A driverless truck charges by driving its front against a dock. This part holds the truck's two contacts and insulates them from the body.

- Contacts: two copper bars, 84 x 26 x 5 mm with corners rounded to 6 mm, lying parallel with their middles 38 mm apart. They carry 24 V and 100 A.
- Each bar has two M5 countersunk screws, 52 mm apart, and a 12 mm stud at its middle that runs straight back to a cable.
- The bars must stand slightly proud, to meet the dock first.
- Behind is a steel panel with an 80 x 62 mm opening and four 6.6 mm holes on a 104 x 84 mm rectangle, centred on the contacts. Its screws come from behind.
- The truck's bumper stands 45 mm ahead of the panel and must touch obstacles first.
- Repeated light knocks, dust, warm contacts.
- 200 a year.

Insulation, toughness and clean threads in one piece suggest acetal. At 200 a year it is milled from solid, from both sides, since a mould would not pay.

The block is 124 x 104 x 34 mm. With the bars in place it stands 35 mm off the panel, 10 mm behind the bumper's front. Its outline puts 10 mm of plastic outside each fixing screw's centre.

The bars lie in pockets 4 mm deep, so they stand 1 mm proud. The pocket walls take sideways rubbing: each pocket is 84.2 x 26.2 mm, only 0.2 mm larger than its bar, so a bar that slips meets the wall after 0.1 mm, or 0.14 mm cornerwise, while its stud and screws meet their holes only after 0.25 mm. In a pocket 0.6 mm larger the wall would come too late, at 0.3 mm, and even in one 0.4 mm larger a bar could slip 0.28 mm cornerwise. A rib 11.8 mm wide stays between them as insulation.

The studs pass through 12.5 mm holes with play, and the bars' screws through 5.5 mm holes. The four mounting threads are M6, 15 mm deep and blind from the back. About 14 mm of plastic remains in front of them, so no screw joined to the truck's body reaches the contact side.

CAD program (build123d, mm):

```python
"""Charging block."""

from build123d import *

SIDES = (-1, 1)  # signs of the two sides of an axis
UP = (0, 0, 1)
PITCH = {3: 0.5, 4: 0.7, 5: 0.8, 6: 1, 8: 1.25, 10: 1.5, 12: 1.75, 16: 2}  # ISO metric coarse
CLEAR = {3: 3.4, 4: 4.5, 5: 5.5, 6: 6.6, 8: 9, 10: 11, 12: 13.5, 16: 17.5}  # ISO 273 medium


def corners_of(dx, dy, centre=(0, 0)):
    return [(centre[0] + i * dx / 2, centre[1] + j * dy / 2) for i in SIDES for j in SIDES]


CHARGE_BLOCK = (124, 104, 34)
CONTACT = (84, 26, 5)
CONTACT_SUNK = 4
CHARGE_HOLES, CONTACT_ROWS, CONTACT_HOLES = corners_of(104, 84), (-19, 19), (-26, 26)
TERMINAL_D = 12


def seat(at, way=UP):
    """A place whose z axis points along way."""
    return Location(Plane(origin=at, z_dir=way))


def rods(d, starts, way, length, mode=Mode.ADD):
    with Locations(*[seat(start, way) for start in starts]):
        Cylinder(d / 2, length, align=(Align.CENTER, Align.CENTER, Align.MIN), mode=mode)


def bores(d, starts, way, depth):
    rods(d, starts, way, depth, Mode.SUBTRACT)


def level(spots, z):
    return [(x, y, z) for x, y in spots]


def outline(corners, plane=Plane.XY):
    """A polygon; a corner with a third number is rounded to that radius."""
    with BuildSketch(plane) as sketch:
        Polygon(*[corner[:2] for corner in corners], align=None)
        for corner in corners:
            if len(corner) > 2:
                fillet(sketch.vertices().sort_by_distance((*corner[:2], 0))[0], corner[2])
    return sketch.sketch


def slab(corners, thick, plane=Plane.XY, mode=Mode.ADD):
    extrude(outline(corners, plane), amount=thick, dir=plane.z_dir, mode=mode)


def rounded(w, h, r, centre=(0, 0)):
    return [(centre[0] + i * w / 2, centre[1] + j * h / 2, r) for i, j in ((-1, -1), (1, -1), (1, 1), (-1, 1))]


def spin(*runs, mode=Mode.ADD):
    """Revolves (diameter, z) points about z: the outside from the top down, then the inside likewise."""
    outside, inside = runs if len(runs) == 2 else (runs[0], [(0, runs[0][0][1]), (0, runs[0][-1][1])])
    points = list(dict.fromkeys((d / 2, z) for d, z in outside + inside[::-1]))
    revolve(outline(points, Plane.XZ), axis=Axis.Z, mode=mode)


def shaped_holes(profile, starts, way):
    with BuildPart(mode=Mode.PRIVATE) as tool:
        spin(profile)
    with Locations(*[seat(start, way) for start in starts]):
        add(tool.part, mode=Mode.SUBTRACT)


def tap_drill(d):
    return round(d - PITCH[d] + 0.001, 1)


def blind_threads(d, starts, way, depth):
    """Thread to depth, core hole three pitches further, and the drill's point."""
    core, floor = tap_drill(d), depth + 3 * PITCH[d]
    shaped_holes([(d, 0), (d, depth), (core, depth), (core, floor), (0, floor + 0.3 * core)], starts, way)


CONTACT_SPOTS, CHARGE_THREAD, CHARGE_R, CONTACT_R = [(x, y) for y in CONTACT_ROWS for x in CONTACT_HOLES], 15, 6, 6
CONTACT_SEAT = (CONTACT[0] + 0.2, CONTACT[1] + 0.2)  # a bar that slips meets the wall before its stud and screws meet their holes

w, h, deep = CHARGE_BLOCK
with BuildPart() as body:
    slab(rounded(w, h, CHARGE_R), deep)
    for y in CONTACT_ROWS:
        slab(rounded(*CONTACT_SEAT, CONTACT_R, (0, y)), CONTACT_SUNK, Plane.XY.offset(deep - CONTACT_SUNK), Mode.SUBTRACT)
    bores(CLEAR[5], level(CONTACT_SPOTS, 0), UP, deep)
    bores(TERMINAL_D + 0.5, [(0, y, 0) for y in CONTACT_ROWS], UP, deep)
    blind_threads(6, level(CHARGE_HOLES, 0), UP, CHARGE_THREAD)

result = body.part
```
